Middle section of a toy robot's control box, 20,000 a year. Datum: pivot on the centreline, y rearward, z up.

The box is 69.9 mm wide, from y -25 to 65, corners R5. An upper shell meets you at z 5. Its ten spring loops, 4.8 mm wide, hang 3.6 mm below that seam at y -18, 38, 58 on the sides and x ±27.5 on the ends. Its tab, 6.4 mm wide and 1.6 thick, reaches down to z 0 in your rear wall at x -10. A base meets you at z -5, with screws at (±29.6, -19.6 and 59.6). A lid under the cells has two M2 screws, which enter inserts in you at (±21.5, -14), 3 mm across and 4 mm long.

Two 18650 cells with buttons, 66.5 mm long, enter from below to x ±9.4, y 15, z -4.2. Spring contacts have their backs at y -21.35 (minus) and 51.35 (plus), stand out 3.95 mm, and are soldered to a board above. A reversed cell must not connect. The board lies at z 10, screwed at (±23, 10 and 46). From it a thermistor reaches down between the cells at (0, 41). Above it lies a micro:bit card, 51.6 mm wide, with its underside at z 16.8; its far end, at y 63, needs support.

System pegs (7.3 mm holes) enter the sides at z 0, y -10, 10, 30, 50. The end studs of rods, 4.5 mm long, fit the same holes in the rear, at x ±20, z 0. A hand may press with 50 N.

Cells come from below and the board lies above, so I build the piece round a deck between them, 1.4 mm thick, with its top at z 6.6. Below it the piece is open, with 2.8 mm outer walls and ribs that form the cell bay. The deck's raised edge locates the upper shell.

A rib backs each contact, and a narrowing slot in the deck holds its tail. At the plus end, ribs beside the contact stand 4.55 mm from its back. Only a button passes between them; a reversed cell's flat end stops 0.6 mm short of the contact.

Pillars of 4.8 mm carry the board at z 10, and two pins guide it onto the contacts' tails. Solid blocks behind the side holes give the pegs about 9 mm of depth and spread the 50 N into the deck.

Each spring loop gets a pocket, a ramped catch and a window for releasing it. ABS suits snaps and self-tapping screws. The piece is injection moulded, with slides for the side holes and windows.

CAD program (CadQuery, mm):

```python
"""Box body."""

import math
import cadquery as cq

DRAFT, FULL_DRAFT = 0.7, 1
HOLE = 7.3  # peg hole, at its waist
MOUTH, MOUTH_DEPTH = 8, 0.9  # counterbore
STUD = 4.5  # end stud of a rod
WALL = 1.6
BARB, CATCH, SNAP_PLAY = 0.5, 2.4, 0.15  # snap: how deep it catches, how far below the seam, and its play
WINDOW = (4.4, 1.5)  # the window under a shell's catch
LOOP_W = 4.8
LOOP_T = 1
LOOP_GAP = 1
CATCH_W = 2.3
SIDES = (1, -1)  # the robot's left, its right
BOX_W, BOX_FRONT, BOX_REAR, BOX_R = 69.9, -25, 65, 5
BOX_LOW = -5
BOX_SEAM = 5
DECK, RAIL_IN = 6.6, 26
UPPER_HOLES = (-10, 10, 30, 50)
NECK_HOLES = (-20, 20)
SIDE_HOOKS = (-18, 38, 58)
END_HOOK = 27.5
TAB_X, TAB_W, TAB_FOOT = -10, 6.4, 0  # the top's tab in the body's rear wall
BOARD_Z = 10
BOARD_T = 1.6
BOARD_REAR = 53
BOARD_TOP = BOARD_Z + BOARD_T
BOARD_SCREWS = [(s * 23, y) for y in (10, 46) for s in SIDES]
BASE_SCREWS = [(s * 29.6, y) for y in (-19.6, 59.6) for s in SIDES]
BOARD_PINS, BOARD_PIN_D = [(-29, 5), (23, 33)], 2.2  # they lead the board onto the contacts' tails
LID_SCREWS = [(s * 21.5, -14) for s in SIDES]
PILOT = 1.85
BOSS = 4.8
INSERT_D, INSERT_L = 3, 4
CELL_CAN = 65
CELL_BUTTON = 1.5
CELL_LENGTH = CELL_CAN + CELL_BUTTON
CELL_X, CELL_Y, CELL_Z = 9.4, 15, -4.2
BEAD_AT = (0, 41)
BAY = 18.8  # half width
CONTACT_GAP, CONTACT_PRESS = 3.1, 0.85  # from a contact's back to the cell, and how far the cell presses it in
CONTACT_Y = [CELL_Y - s * (CELL_LENGTH / 2 + CONTACT_GAP) for s in SIDES]  # the contacts' backs: minus, plus
CONTACTS = [(t * CELL_X, y, s) for y, s in zip(CONTACT_Y, SIDES) for t in SIDES]  # x, y, and the way that it faces
CELL_STOPS = (CONTACT_GAP - 0.9, CONTACT_GAP + CONTACT_PRESS + 0.6)  # ribs beside the contacts; those at plus let only a cell's button through
CARD_Z = 16.8
INNER_X = BOX_W / 2 - WALL
TAIL_NECK = 2.4


def lean(height, angle=DRAFT):
    return height * math.tan(math.radians(angle))


def drafted(sketch, z0, z1, angle=DRAFT):
    """The sketch raised from z0 to z1, narrowing on the way."""
    return cq.Workplane("XY", origin=(0, 0, z0)).placeSketch(sketch).extrude(z1 - z0, taper=angle)


def turned(*points):
    """A solid of revolution about z, from (radius, z) points."""
    return cq.Workplane("XZ").polyline(points).close().revolve(360, (0, 0, 0), (0, 1, 0))


def slab(x0, x1, y0, y1, radius=0):
    outline = cq.Sketch().push([((x0 + x1) / 2, (y0 + y1) / 2)]).rect(abs(x1 - x0), abs(y1 - y0)).reset()
    return outline.vertices().fillet(radius).reset() if radius else outline


def discs(diameter, *centres):
    return cq.Sketch().push(centres).circle(diameter / 2).reset()


def block(x0, x1, y0, y1, z0, z1):
    return drafted(slab(x0, x1, y0, y1), z0, z1, 0)


def across(points, width):
    """A (y, z) outline extruded along x, both ways."""
    return cq.Workplane("YZ").polyline(points).close().extrude(width / 2, both=True)


def placed(part, places):
    """Copies of the part, one at each place."""
    shape = part.val()
    return cq.Workplane("XY").pushPoints(places).eachpoint(lambda place: shape.moved(place))


def socket(depth, waist=STUD):
    """The system's hole from a face at z = 0 down, entered from one side; it has its nominal size at the depth waist."""
    r = HOLE / 2 + lean(waist - MOUTH_DEPTH, FULL_DRAFT)
    return turned((0, 0.2), (MOUTH / 2, 0.2), (MOUTH / 2 - 0.02, -MOUTH_DEPTH), (r, -MOUTH_DEPTH), (r - lean(depth - MOUTH_DEPTH, FULL_DRAFT), -depth), (0, -depth))


def snap_catch(depth):
    """The rib on this piece's wall, placed like the upper shell's loop. The loop rides over its ramp, and drops in where the window cuts it."""
    y = -LOOP_GAP - BARB
    catch = across([(0.4, -0.15), (0.2 - LOOP_GAP, -0.15), (y, -1.6), (y - lean(depth), -depth), (0.4, -depth)], CATCH_W + 1)
    half = CATCH_W / 2 + lean(depth - CATCH)
    return catch.intersect(drafted(slab(-half, half, -3, 1), -depth, 0))


def hook_window():
    """The window through wall and catch, placed like the loop."""
    return block(-WINDOW[0] / 2, WINDOW[0] / 2, -LOOP_GAP - BARB - 0.2, 3, SNAP_PLAY - CATCH - WINDOW[1], SNAP_PLAY - CATCH)


def facing(x, y, z, outward):
    """A place on a wall whose outside looks toward the given angle from +x."""
    return cq.Location((x, y, z), (0, 0, outward - 90))


def box_outline(inset=0):
    return slab(inset - BOX_W / 2, BOX_W / 2 - inset, BOX_FRONT + inset, BOX_REAR - inset, max(BOX_R - inset, 1))


TOP_HOOKS = [facing(s * INNER_X, y, BOX_SEAM, 90 - 90 * s) for s in SIDES for y in SIDE_HOOKS]
TOP_HOOKS += [facing(s * END_HOOK, y, BOX_SEAM, outside) for y, outside in ((BOX_FRONT + WALL, -90), (BOX_REAR - WALL, 90)) for s in SIDES]


def side_holes(s, ys, z):
    places = [cq.Location((s * BOX_W / 2, y, z), (0, s * 90, 0)) for y in ys]
    return placed(socket(BOX_W / 2 - RAIL_IN + 0.2, BOX_W / 2 - RAIL_IN), places)


def rear_sockets():
    return placed(socket(5.4), [cq.Location((x, BOX_REAR, 0), (-90, 0, 0)) for x in NECK_HOLES])


def hook_pocket():
    """Room for a loop of the top to spring back in, placed like the loop"""
    return drafted(slab(-LOOP_W / 2 - 0.25, LOOP_W / 2 + 0.25, -LOOP_GAP - LOOP_T - BARB - 0.15, 0, 0.4), DECK - BOX_SEAM, -CATCH - WINDOW[1] - 0.1)


under = DECK - 1.4
body = drafted(box_outline(), BOX_LOW, BOX_SEAM)
body = body.union(drafted(box_outline(WALL + 0.1), BOX_SEAM, DECK))  # the deck locates the top
body = body.cut(drafted(box_outline(2.8), BOX_LOW, under))
for s in SIDES:
    for y in UPPER_HOLES:
        body = body.union(drafted(slab(s * (RAIL_IN - 0.1), s * (BOX_W / 2 - 1), y - 5.2, y + 5.2), under, BOX_LOW))
    body = body.union(drafted(slab(s * BAY, s * (BAY + 1.4), BOX_FRONT + 2, CONTACT_Y[1] + 2.6), under, BOX_LOW))  # cell bay
    body = body.union(drafted(slab(s * 14.8, s * 25.2, BOX_REAR - 7, BOX_REAR - 1), under, BOX_LOW))
    body = body.union(drafted(slab(s * 24.4, s * 26, BOARD_REAR + 1.5, BOARD_REAR + 5.5), DECK, CARD_Z - 0.15))  # under the micro:bit's far end
    for y, t, stop in zip(CONTACT_Y, SIDES, CELL_STOPS):  # a rib behind each contact, and one on either side of it
        for x, reach in ((0, 0), (4.2, stop), (-4.2, stop)):
            body = body.union(drafted(slab(s * CELL_X + x - 0.7, s * CELL_X + x + 0.7, y - t * 2.4, y + t * reach), under, BOX_LOW))
    y = CONTACT_Y[1] - CELL_STOPS[1]  # a ramp on the ribs at plus leads the can in
    ramp = across([(y - 0.4, BOX_LOW), (y + 1.4, BOX_LOW), (y - 0.4, BOX_LOW + 4)], 11)
    body = body.cut(ramp.translate((s * CELL_X, 0, 0)))
body = body.union(drafted(slab(-BAY - 1, BAY + 1, CONTACT_Y[1] + 1.2, CONTACT_Y[1] + 2.6), under, BOX_LOW))
body = body.union(drafted(slab(-0.7, 0.7, *CONTACT_Y), under, CELL_Z + 6.6))  # between the cells
body = body.union(drafted(discs(BOSS + 1, *BASE_SCREWS), under, BOX_LOW))
for s, (x, y) in zip(SIDES, LID_SCREWS):
    body = body.union(drafted(slab(x - s * 2.4, x + s * 3.2, y - 3, y + 3, 1), under, BOX_LOW))
body = body.union(drafted(discs(BOSS, *BOARD_SCREWS), DECK, BOARD_Z))
body = body.union(drafted(discs(BOSS - 0.6, *BOARD_SCREWS), under, under - 0.8))
r = BOARD_PIN_D / 2 - 0.1
pin = turned((0, DECK), (r + lean(BOARD_TOP + 1 - DECK, 0.5), DECK), (r, BOARD_TOP + 1), (r - 0.6, BOARD_TOP + 2), (0, BOARD_TOP + 2))
for x, y in BOARD_PINS:
    body = body.union(pin.translate((x, y, 0)))
body = body.union(placed(drafted(slab(-3.7, 3.7, -3.7, 0), under - BOX_SEAM, -5), TOP_HOOKS))  # closes the loops' pockets
body = body.cut(drafted(discs(PILOT, *BASE_SCREWS), BOX_LOW, BOX_LOW + 5.4, FULL_DRAFT))
body = body.cut(drafted(discs(INSERT_D, *LID_SCREWS), BOX_LOW, BOX_LOW + INSERT_L, 0.5))
body = body.cut(drafted(discs(INSERT_D - 0.4, *LID_SCREWS), BOX_LOW + INSERT_L, under - 1.5, FULL_DRAFT))
body = body.cut(drafted(discs(PILOT, *BOARD_SCREWS), BOARD_Z, under - 0.8, FULL_DRAFT))
for s in SIDES:
    body = body.cut(side_holes(s, UPPER_HOLES, 0))
body = body.cut(rear_sockets())
body = body.cut(placed(hook_pocket(), TOP_HOOKS))
body = body.union(placed(snap_catch(CATCH + WINDOW[1] + 0.3), TOP_HOOKS))
body = body.cut(placed(hook_window(), TOP_HOOKS))
for x, y, s in CONTACTS:  # the contacts' tails pass here; each slot narrows, and so keeps its contact's back on the rib
    slot = (
        cq.Workplane("XY", origin=(x, y, under))
        .polyline([(-TAIL_NECK / 2 - 0.2, 0), (TAIL_NECK / 2 + 0.2, 0), (TAIL_NECK / 2 - 0.3, s), (0.3 - TAIL_NECK / 2, s)])
        .close()
        .extrude(DECK - under)
    )
    body = body.cut(slot)
body = body.cut(drafted(slab(-1.8, 1.8, BEAD_AT[1] - 2.6, BEAD_AT[1] + 2.6), BOX_LOW, DECK))  # for the thermistor
body = body.cut(drafted(slab(TAB_X - TAB_W / 2 - 0.6, TAB_X + TAB_W / 2 + 0.6, BOX_REAR - WALL - 0.1, BOX_REAR + 1), BOX_SEAM, TAB_FOOT - 0.4))

result = body
```
